The forearm of a robot arm spans from elbow to wrist. This part joins the two end fittings, guards the wires and carries a camera socket. Lengths run from the elbow fitting's shoulder.

- Each fitting has a spigot 80.85 mm across and 30 mm long, behind a shoulder. The shoulders are 419 mm apart, and the collars behind them are 89 mm across.
- A 5 mm dowel clocks each fitting, at 15 and 404 mm, both on the 0° line.
- Camera socket: M6 × 0.75, 6 mm long, with a flat 9 mm head, at 374 mm and −40°.
- Power and bus wires and one coax pass inside.
- Peak bending moment of 150 N m at the elbow end. The wrist end should move as little as possible under a 10 kg tool, which is held up to 235 mm past it.
- Splashing water.
- 10 a year.

For stiffness at low mass, a round tube nearly as large as the collars is best. I take 6061-T6 tube, 86 mm outside with a 3 mm wall, sawn and faced to 419 mm. As a cantilever it bends about 0.1 mm at the wrist end, with the tool's 98 N 235 mm past it.

Drawn tube isn't round enough inside for a bonded fit. Both ends are therefore bored from 80 to 81 mm, 31 mm deep. That leaves 0.075 mm all round the spigots for epoxy, and 1 mm spare beyond their tips. The weakest section is this bored end: 150,000/13,300 = 11 MPa. If the same 150 N m came as twist, the glue would see 0.5 MPa.

Holes of 5.05 mm pass one wall at each end for the dowels, so the fittings are clocked while the epoxy sets. The camera socket's thread goes straight into the wall. On the round tube its flat head can't seal: it would gape 0.24 mm at two sides, and splashes would get in. A flat round this hole, 10 mm across and 0.3 mm deep, therefore seats the head all round. It leaves 2.7 mm of wall, which is 3.6 turns of thread.

The model, in CadQuery:

```python
"""Forearm tube."""

import cadquery as cq

SLIP = 0.05  # play of a dowel, added to its hole
LEAD_IN = 0.5
SMALL_PORT = 61  # joint axis to the port's face
FOREARM = 572
FORE_TUBE = 86
TUBE_WALL = 3
TUBE_LAP = 30
TUBE_SKIM = 1
LINK_PIN = (5, 8)
FORE_COLLAR_L = 6
ELBOW_PORT = 80
FORE_TUBE_L = FOREARM - ELBOW_PORT - SMALL_PORT - 2 * FORE_COLLAR_L
LEAD_ENTRY, LEAD_ENTRY_TURN = 45, -40  # the camera's lead plugs into the forearm this far from its wrist end
COAX_SOCKET = (9, 12, 6, 6)
LEAD_ENTRY_SPOT = (10, 0.3)  # diameter and depth of the flat that seats the socket's head


def tube_seat(tube):
    return tube - 2 * TUBE_WALL + TUBE_SKIM


def tube_pins(tube, length):
    """The holes where the clocking dowels enter the outside of a link tube, on its +x side."""
    return (
        cq.Workplane("YZ", origin=(tube / 2, 0, 0))
        .pushPoints([(0, TUBE_LAP / 2), (0, length - TUBE_LAP / 2)])
        .circle((LINK_PIN[0] + SLIP) / 2)
        .extrude(-2 * TUBE_WALL)
    )


def link_tube(tube, length):
    """Both ends are faced and bored for their fittings."""
    bore, seat, deep = tube - 2 * TUBE_WALL, tube_seat(tube), TUBE_LAP + 1
    return (
        cq.Workplane("XY")
        .circle(tube / 2)
        .circle(bore / 2)
        .extrude(length)
        .faces("<Z").workplane().hole(seat, deep)
        .faces(">Z").workplane().hole(seat, deep)
        .faces("<Z or >Z").edges(cq.selectors.RadiusNthSelector(0)).chamfer(LEAD_IN)
        .cut(tube_pins(tube, length))
    )


lead_entry_at = cq.Workplane("YZ", origin=(FORE_TUBE / 2 - LEAD_ENTRY_SPOT[1], 0, FORE_TUBE_L - LEAD_ENTRY))  # on the flat
lead_entry = (
    lead_entry_at.circle(LEAD_ENTRY_SPOT[0] / 2).extrude(1)
    .union(lead_entry_at.circle(COAX_SOCKET[2] / 2).extrude(-2 * TUBE_WALL))
    .rotate((0, 0, 0), (0, 0, 1), LEAD_ENTRY_TURN)
)

result = link_tube(FORE_TUBE, FORE_TUBE_L).cut(lead_entry)
```
